- Holds the thrust bearing of a robot gripper's worm in the gripper's case.
- Datum: centre of the bearing, on the case's flat front face.
- Bearing 3202: 35 mm outside, its outer ring flush with the face. The cap must hold that ring only.
- The worm's end turns in front of it: a 20 mm washer and a screw head, together 6.3 mm proud.
- Four M5 threads in the case at (±21, ±11), 9 mm deep, for M5 x 12 button screws with 9.5 mm heads.
- The case's lid, a separate piece, begins 19 mm from the centre, along one long side of the cap. Its front edge is flush with the face.
- Thrust when gripping: 3.6 kN rated, 9 kN peak, outward against the cap.
- Room: the closed jaws pass 25 mm ahead of the face.
- Mud and water outside, grease inside. Flange sealant closes the joint between cap and case.
- 60 a year.

Nine kilonewtons push this small plate off its four screws, so strength decides the material: 7075-T6, milled from both faces.

A 28 mm bore, 9 mm deep, clears the turning washer and screw head by 2.7 mm. It leaves a ledge 3.5 mm wide on the bearing's outer ring, pressed to 9 kN / 346 mm2 = 26 MPa. The bore is blind and leaves 3 mm of crown against water.

The plate is 56 x 40 x 12 mm. It is weakest across its middle, where the bore leaves 12 mm of full thickness in all. Half the thrust on an 11 mm lever makes 50 Nm there, or about 170 MPa without counting the crown; 7075 yields near 500.

The screw heads sink into counterbores with 5 mm under them. These are 10.5 mm wide, which gives the button heads 0.5 mm of play all round and leaves 1.75 mm of wall at the plate's ends. Counterbores of 9.5 mm, enough for M5 cap screws, would be no wider than the button heads, which would jam if a thread lies slightly off. The jaws keep 13 mm of clearance.

The plate also laps 1 mm over the lid's edge, and if that stands proud, it would hold a flat back off the bearing. So the back has a relief, 0.2 mm deep from 18.5 mm off the centre outward, which lets the lid stand proud by as much. It runs along both long sides, so that the plate fits either way round. The sealant fills it.

The model, in build123d:

```python
"""Worm cap."""

from build123d import *

CLEAR = {3: 3.4, 4: 4.5, 5: 5.5, 6: 6.6, 8: 9, 10: 11, 12: 13.5}
HEAD = {3: 5.5, 4: 7, 5: 8.5, 6: 10, 8: 13, 10: 16, 12: 18}


def grid(xs, ys):
    return [(x, y) for x in xs for y in ys]


CENTRE = [(0, 0)]
WORM_CAP_SCREWS = grid((-21, 21), (-11, 11))
CUT = Mode.SUBTRACT


def discs(points, d):
    with BuildSketch(mode=Mode.PRIVATE) as sketch:
        with Locations(*points):
            Circle(d / 2)
    return sketch.sketch


def outline(points, r=0):
    """A polygon with corners of radius r; a third number gives a corner its own radius."""
    area = sum(a[0] * b[1] - a[1] * b[0] for a, b in zip(points, [*points[1:], points[0]]))
    with BuildSketch(mode=Mode.PRIVATE) as sketch:
        Polygon(*[p[:2] for p in points][::1 if area > 0 else -1], align=None)
        for x, y, *own in points:
            if radius := own[0] if own else r:
                fillet(sketch.vertices().sort_by_distance((x, y, 0))[0], radius)
    return sketch.sketch


def rect(x0, x1, y0, y1, r=0):
    return outline([(x0, y0), (x1, y0), (x1, y1), (x0, y1)], r)


def prism(sketch, z0, z1, mode=Mode.ADD, plane=Plane.XY, taper=0):
    faces = [face if face.normal_at().dot(plane.z_dir) * (z1 - z0) > 0 else -face for face in (plane.offset(z0) * sketch).faces()]
    extrude(faces, amount=abs(z1 - z0), taper=taper, mode=mode)


def turned(profile, mode=Mode.ADD, plane=Plane.XY, at=CENTRE):
    """Revolves corners (diameter, z) about the plane's normal; a third number chamfers that corner."""
    corners, points = [Vector(p[0] / 2, p[1]) for p in profile], []
    for k, (corner, p) in enumerate(zip(corners, profile)):
        points += [corner + (corners[j % len(corners)] - corner).normalized() * p[2] for j in (k - 1, k + 1)] if len(p) > 2 else [corner]
    solid = revolve(Plane.XZ * outline([(p.X, p.Y) for p in points]), Axis.Z, mode=Mode.PRIVATE)
    add([plane.location * Pos(*point) * solid for point in at], mode=mode)


def holes(points, d, z0, z1, plane=Plane.XY):
    prism(discs(points, d), z0, z1, CUT, plane)


def counterbored(points, m, mouth, floor, far, plane=Plane.XY):
    turned([(0, mouth), (HEAD[m] + 1, mouth), (HEAD[m] + 1, floor), (CLEAR[m], floor), (CLEAR[m], far), (0, far)], CUT, plane, points)


with BuildPart() as part:
    prism(rect(-28, 28, -20, 20, 6), 0, 12)
    holes(CENTRE, 28, 0, 9)
    counterbored(WORM_CAP_SCREWS, 5, 12, 5, 0)
    holes(WORM_CAP_SCREWS, 10.5, 5, 12)  # button heads are wider than cap screws': 9.5
    for side in (-1, 1):
        prism(rect(-28, 28, side * 18.5, side * 21), 0, 0.2, CUT)  # clears the edge of the case's lid

result = part.part
```
